- Covers the top of a tugger AGV's cabinet, 420 mm wide and 210 mm deep, and carries the operator's controls.
- Datum: middle of the front edge; x to the vehicle's left, y to the rear.
- Two friction hinges, 3 N m together, turn about a line 3 mm ahead of the front edge. Their M4 screws sit at x = ±137 and ±159, y = 15.5 mm. It opens to 100° and must not drop.
- Touch panel: body 170 x 125 mm, centred at (25, 110), with four M3 screws on a 150 x 137 mm pattern.
- Four controls with 22 mm barrels at (-156, 98), (-145, 48), (168, 138) and (168, 52).
- All fittings together weigh 0.9 kg.
- People lift it from behind with one hand and strike the emergency button on it.
- 60 a year, indoors.

A flat plate is the least work here: one laser cut makes the outline and every opening, with no folds. Without flanges the stiffness must come from thickness, so I take 2.5 mm S235.

The plate weighs about 1.3 kg. With its fittings, 2.2 kg x 9.81 x 0.11 m gives 2.4 N m about the hinges, under their 3 N m of friction, so the lid stays where it is left.

The panel's opening is 172 x 127 mm, 1 mm clear all round, with 3.4 mm screw holes. The controls get 22.3 mm holes. At the hinges, 5.4 mm holes take pressed-in M4 nuts.

A tongue 100 mm wide stands 15 mm out at the back, in line with the panel, for the fingers. Its corners are rounded to 8 mm, and the cut edges of the plate, except at the round holes, are broken by 0.3 mm before powder coating.

The model, in build123d:

```python
"""Lid."""

from build123d import *

HALF = 210  # half the body's width
DEPTH = 210  # of the cabinet
LID_T = 2.5
EDGE = 0.3  # the cut edges of the large panels are broken by brushing
HINGE_X = 148
HINGE_OUT = 3  # of its pin, ahead of and above the lid's edge
HINGE_PITCH, HINGE_HOLE = 22, 18.5
LID_GRIP = (100, 15)  # a lip at the back, to lift it by
PANEL_AT = (25, 110)  # touch panel and its cover
PANEL_CUT, PANEL_SCREWS = (172, 127), (150, 137)
CONTROL_HOLE = 22.3
STOP_AT, KEY_AT, RED_AT, GREEN_AT = (-156, 98), (-145, 48), (168, 138), (168, 52)
SIDES = (1, -1)
CLEAR = {3: 3.4, 4: 4.5, 5: 5.5, 6: 6.6, 8: 9}
CLINCH_HOLE = {4: 5.4, 5: 6.4}


def grid(size, at=(0, 0)):
    """The corners of a rectangle, or the ends of a line."""
    return sorted({(at[0] + i * size[0] / 2, at[1] + j * size[1] / 2) for i in SIDES for j in SIDES})


def break_edges(sheet, t, size):
    """Chamfers both sides of a sheet's outline and openings; size 0 leaves it as cut. Round holes stay square, for their clinch nuts and studs."""
    across = lambda edge: edge.geom_type == GeomType.LINE and abs(edge.length - t) < 1e-4
    cut = sheet.faces().filter_by(lambda face: any(map(across, face.edges())) and face.area < t * face.outer_wire().length / 2)
    if size:
        chamfer(cut.edges().filter_by(lambda edge: not across(edge) and not edge.is_closed), size)


HINGE_SCREWS_X = [s * HINGE_X + k * HINGE_PITCH / 2 for s in SIDES for k in SIDES]
edge = EDGE

with BuildPart() as lid:
    with BuildSketch():
        with Locations((0, DEPTH / 2)):
            RectangleRounded(2 * HALF, DEPTH, 3)
        with Locations((PANEL_AT[0], DEPTH)):
            RectangleRounded(LID_GRIP[0], 2 * LID_GRIP[1], 8)
        with Locations(PANEL_AT):
            RectangleRounded(*PANEL_CUT, 2, mode=Mode.SUBTRACT)
        with Locations(*grid(PANEL_SCREWS, PANEL_AT)):
            Circle(CLEAR[3] / 2, mode=Mode.SUBTRACT)
        with Locations(STOP_AT, KEY_AT, RED_AT, GREEN_AT):
            Circle(CONTROL_HOLE / 2, mode=Mode.SUBTRACT)
        with Locations(*[(x, HINGE_HOLE - HINGE_OUT) for x in HINGE_SCREWS_X]):
            Circle(CLINCH_HOLE[4] / 2, mode=Mode.SUBTRACT)
    extrude(amount=LID_T)
    break_edges(lid, LID_T, edge)

result = lid.part
```
